A 13 kg bedside machine is carried by one handle at its end, so it hangs nearly upright from it. This piece takes that load from the handle to the base frame; allow three times the weight for jerks. Measure heights from the tops of the two frame tubes (20 mm diameter, 1.5 mm wall, axes at y ±98) and x from the handle's middle. The handle's M5 screws come down at x 0, y ±58.5, through a panel whose back is at height 94; the grip is 45 mm higher. An electronics guard, 168 mm wide and 68 high with its screws, fills the space from x 19 to 129. The drive motor, 42 mm in diameter, lies along x from -27 to 82, between heights -8 and 34; with its belt drawn tight it reaches out to y -85.5. The housing's side walls stand 197 mm apart at the top and 216 at the tubes. The yearly number is 400.

Hanging from one end, the machine pulls the handle along x, not up. With jerks that is 383 N, 139 mm above the tubes: 53 N m trying to tip this piece over.

One strip of 3 mm S355 is laser-cut and bent into an arch. The four screw holes in the feet are drilled after bending: they start only 2.5 mm from the bend, which would pull them oval. The legs stand with their width along x, so they meet the pull edge-on. They widen from 36 mm at the top to 90 mm at the feet, where the screws are 74 mm apart. Each of the two lifted screws then pulls about 53 / 0.074 / 2 = 360 N from its tube.

The grip's height also twists the top strip, with about 104 MPa of shear beside the nut holes under the jerk load. S355 leaves a margin of nearly two.

The legs' inner faces are 174 mm apart, 3 mm clear of the guard on each side and 1.5 mm clear of the motor at its outermost. Pressed-in M5 nuts go into 6.4 mm holes, so the handle can be unscrewed from above. The steel is zinc-plated.

The part in build123d (millimetres):

```python
"""Handle arch. Here the tops of the frame tubes are at z = 31, and the handle's middle is at x = 47."""

from build123d import *

SIDES = (-1, 1)  # near, far
TOP_Z = 129
SCREW_HOLE = 5
PANEL_T = 1.9
PANEL_SINK = 4
FIELD_Z = TOP_Z + PANEL_T - PANEL_SINK
HANDLE_X = 47
HANDLE_Y = 58.5
FRAME_D = 20
FRAME_Y = 98
FRAME_Z = 21
ARCH_T, ARCH_W, ARCH_Y, ARCH_TOE, ARCH_FOOT, ARCH_SCREW_X = 3, 36, 87, 104.5, (38, 128), (46, 120)  # the legs' inner faces stand at ARCH_Y
ARCH_Z = (FRAME_Z + FRAME_D / 2, FIELD_Z - PANEL_T)


def pairs(x, y):
    return [(x, side * y) for side in SIDES]


CLINCH_NUTS = {3: (4.2, 6.3, 1.5), 4: (5.4, 7.9, 2), 5: (6.4, 8.7, 2)}

(low, top), web = ARCH_Z, (HANDLE_X - ARCH_W / 2, HANDLE_X + ARCH_W / 2)
rise = [(ARCH_FOOT[0], low), (ARCH_FOOT[0], low + 2 * ARCH_T), (web[0], top - 2 * ARCH_T), (web[0], top)]
fall = [(web[1], top), (web[1], top - 2 * ARCH_T), (ARCH_FOOT[1], low + 2 * ARCH_T), (ARCH_FOOT[1], low)]
with BuildPart() as arch:
    with BuildSketch(Plane.YZ) as hat:
        Polygon((0, top), (0, top - ARCH_T), (ARCH_Y, top - ARCH_T), (ARCH_Y, low), (ARCH_TOE, low), (ARCH_TOE, low + ARCH_T), (ARCH_Y + ARCH_T, low + ARCH_T), (ARCH_Y + ARCH_T, top), align=None)
        for y, z, radius in ((0, top - ARCH_T, 1), (ARCH_T, top, 2), (ARCH_T, low + ARCH_T, 1), (0, low, 2)):
            fillet(hat.vertices().sort_by_distance((ARCH_Y + y, z, 0))[0], radius * ARCH_T)
        mirror(about=Plane.YZ)
    extrude(amount=ARCH_FOOT[1])
    with BuildSketch(Plane.XZ):
        Polygon(*(rise + fall)[::-1], align=None)
    extrude(amount=ARCH_TOE, both=True, mode=Mode.INTERSECT)
    with Locations(*[(x, y, top) for x, y in pairs(HANDLE_X, HANDLE_Y)]):
        Hole(CLINCH_NUTS[5][0] / 2, ARCH_T)
    with Locations(*[(x, side * FRAME_Y, low + ARCH_T) for x in ARCH_SCREW_X for side in SIDES]):
        Hole(SCREW_HOLE / 2, ARCH_T)

result = arch.part
```
